On our lifting exoskeleton a post enters a socket under the shoulder, and the socket's lower edge catches sleeves and straps. Please design a shield for its outer side.

It mounts on two M3 threads in flat bosses, one 24 mm ahead of the other. Take the rear one as origin, with its face as zero. The socket's outer face is level with the bosses down to 38 mm below them. From there to its lower edge at 58 mm it stands 2.5 mm further out. At that edge the socket spans from 6 mm behind the origin to 19 mm ahead of it. The post is 20 mm thick; its outer face leaves the socket level with the bosses, and 12 mm lower it stands 1.7 mm further out. The shoulder drive hangs 24 mm above the screws.

Someone will lean on the free edge or knock it against racking: allow 100 N there, inward or outward. It is used outdoors too. We need 200 a year.

A bent flat blank does this job, so the guard is laser-cut from 3 mm 5052-H32 and needs no tooling of its own. That alloy takes the 3 mm inside radius without cracking.

The upper tab is 36 mm wide and lies flat on the two bosses, with 3.4 mm holes for the M3 screws. Its top stays 16 mm below the drive. Eighteen millimetres below the screws the sheet turns outward by 17°. It clears the socket's raised part by about 3.5 mm and ends some 13 mm below the socket's edge, so a sleeve that moves down slides off the sheet.

A sleeve that moves up along the post would catch on a skirt that flares to its end: the free edge would stand 14 mm off the post, and the sleeve would run in behind it. So the skirt has a second bend, 44 mm along the sheet from the first, that turns a 14 mm lip inward by 62°. The lip ends less than 2 mm from the post, and a rising sleeve slides out over it. With both bends a degree out, the lip still clears the post.

With 100 N at the free edge the worst section is the line of the screw holes. There 7.1 N m on 29 × 3 mm gives about 160 MPa, under the alloy's typical yield of some 190 MPa. Sheet at the guaranteed minimum, about 160 MPa, would just begin to yield at its surface; it folds only at nearly half as much load again.

The skirt's corners are rounded. The tab's two upper corners could catch a sleeve too if they were square, so they have a 3 mm radius. The skirt also has a short slot, 13 mm above the second bend's line, so that bending doesn't pull it out of shape. The blank is tumbled and anodised.

The part in FreeCAD (millimetres):

```python
"""Left post guard: X up, Y forward, Z outward. The brief's origin, the rear screw on its boss's face, lies at (4, -4, 4.5)."""

import math
import FreeCAD as App
import Part
from FreeCAD import Vector

CLEAR = {2.5: 2.9, 3: 3.4, 4: 4.5, 5: 5.5}
GUARD_Z = 4.5
GUARD_SCREWS = [(4, 20), (4, -4)]
GUARD_T = 3
GUARD_BEND = 17
GUARD_LIP = (44, 14, 62)  # turned in to the post: from the first bend along the sheet, length, degrees
ACROSS = App.Placement(Vector(0, 0, 0), App.Rotation(Vector(1, 0, 0), 90))  # sketches in X and Z


def outline(*corners):
    """A face with straight sides through corners (x, y) or, rounded, (x, y, radius)."""
    spots, arcs = [Vector(c[0], c[1], 0) for c in corners], []
    for k, (corner, spot) in enumerate(zip(corners, spots)):
        if len(corner) < 3:
            arcs.append((spot, spot, spot))
            continue
        r = corner[2]
        come = (spots[k - 1] - spot).normalize()
        go = (spots[(k + 1) % len(spots)] - spot).normalize()
        half = come.getAngle(go) / 2
        back = r / math.tan(half)
        middle = spot + (come + go).normalize() * (r / math.sin(half) - r)
        arcs.append((spot + come * back, middle, spot + go * back))
    edges = []
    for corner, arc, after in zip(corners, arcs, arcs[1:] + arcs[:1]):
        if len(corner) == 3:
            edges.append(Part.Arc(*arc).toShape())
        edges.append(Part.LineSegment(arc[2], after[0]).toShape())
    return Part.Face(Part.Wire(edges))


def slot(a, b, width):
    a, b = Vector(*a, 0), Vector(*b, 0)
    along = (b - a).normalize() * (width / 2)
    aside = Vector(-along.y, along.x, 0)
    return Part.Face(Part.Wire([
        Part.LineSegment(a - aside, b - aside).toShape(),
        Part.Arc(b - aside, b + along, b + aside).toShape(),
        Part.LineSegment(b + aside, a + aside).toShape(),
        Part.Arc(a + aside, a - along, a - aside).toShape(),
    ]))


def strip(corners, thickness):
    """A band of one thickness about a course with one bend: start, (x, y, radius), end."""
    start, knee, end = [Vector(c[0], c[1], 0) for c in corners]
    r, h = corners[1][2], thickness / 2
    come, go = (knee - start).normalize(), (end - knee).normalize()
    n1, n2 = Vector(-come.y, come.x, 0), Vector(-go.y, go.x, 0)
    mitre = (n1 + n2) * (h / (1 + n1.dot(n2)))
    inward = h if come.cross(go).z > 0 else -h  # the left side is the inner one in a left turn
    n1, n2 = n1 * h, n2 * h
    left, right = knee + mitre, knee - mitre
    return outline(
        (start.x + n1.x, start.y + n1.y),
        (left.x, left.y, r - inward),
        (end.x + n2.x, end.y + n2.y),
        (end.x - n2.x, end.y - n2.y),
        (right.x, right.y, r + inward),
        (start.x - n1.x, start.y - n1.y),
    )


def layer(face, z0, z1, on):
    """Extrudes a face between two heights above a plane."""
    solid = face.translated(Vector(0, 0, z0)).extrude(Vector(0, 0, z1 - z0))
    return solid.transformed(on.toMatrix())


GUARD_KNEE = -14
GUARD_PATH = [
    (12, GUARD_Z + GUARD_T / 2),
    (GUARD_KNEE, GUARD_Z + GUARD_T / 2, 1.5 * GUARD_T),
    (GUARD_KNEE - 3 * math.cos(math.radians(GUARD_BEND)), GUARD_Z + GUARD_T / 2 + 3 * math.sin(math.radians(GUARD_BEND))),
]


def make_left_post_guard():
    fold, long, turn = GUARD_LIP
    flare = App.Placement(Vector(GUARD_KNEE, 0, GUARD_Z + GUARD_T / 2), App.Rotation(Vector(0, 1, 0), GUARD_BEND))
    lip = flare * App.Placement(Vector(-fold, 0, 0), App.Rotation(Vector(0, 1, 0), -turn))
    past = math.radians(180 + turn)

    tab = layer(strip(GUARD_PATH, GUARD_T), -27, 9, ACROSS)
    upper = [e for e in tab.Edges if e.CenterOfMass.x > 11.99 and e.Length < 2 * GUARD_T]
    tab = tab.makeFillet(3, upper)  # the tab's upper corners

    sheet = layer(outline((-3, -9), (-3, 27), (-30, 23, 10), (3 - fold, 20), (3 - fold, -14), (-24, -20, 8)), -GUARD_T / 2, GUARD_T / 2, flare)
    bend = layer(strip([(3 - fold, 0), (-fold, 0, 1.5 * GUARD_T), (3 * math.cos(past) - fold, 3 * math.sin(past))], GUARD_T), -20, 14, flare * ACROSS)  # the second bend
    edge = layer(outline((-3, -14), (-3, 20), (-long, 16, 2), (-long, -10, 2)), -GUARD_T / 2, GUARD_T / 2, lip)
    guard = tab.multiFuse([sheet, bend, edge]).removeSplitter()

    guard = guard.cut(layer(slot((-26, -8), (-29, -3), 3.5), -5, 5, flare))
    for x, y in GUARD_SCREWS:
        guard = guard.cut(Part.makeCylinder(CLEAR[3] / 2, 10, Vector(x, y, 0)))
    return guard


result = make_left_post_guard()
Part.show(result)
```
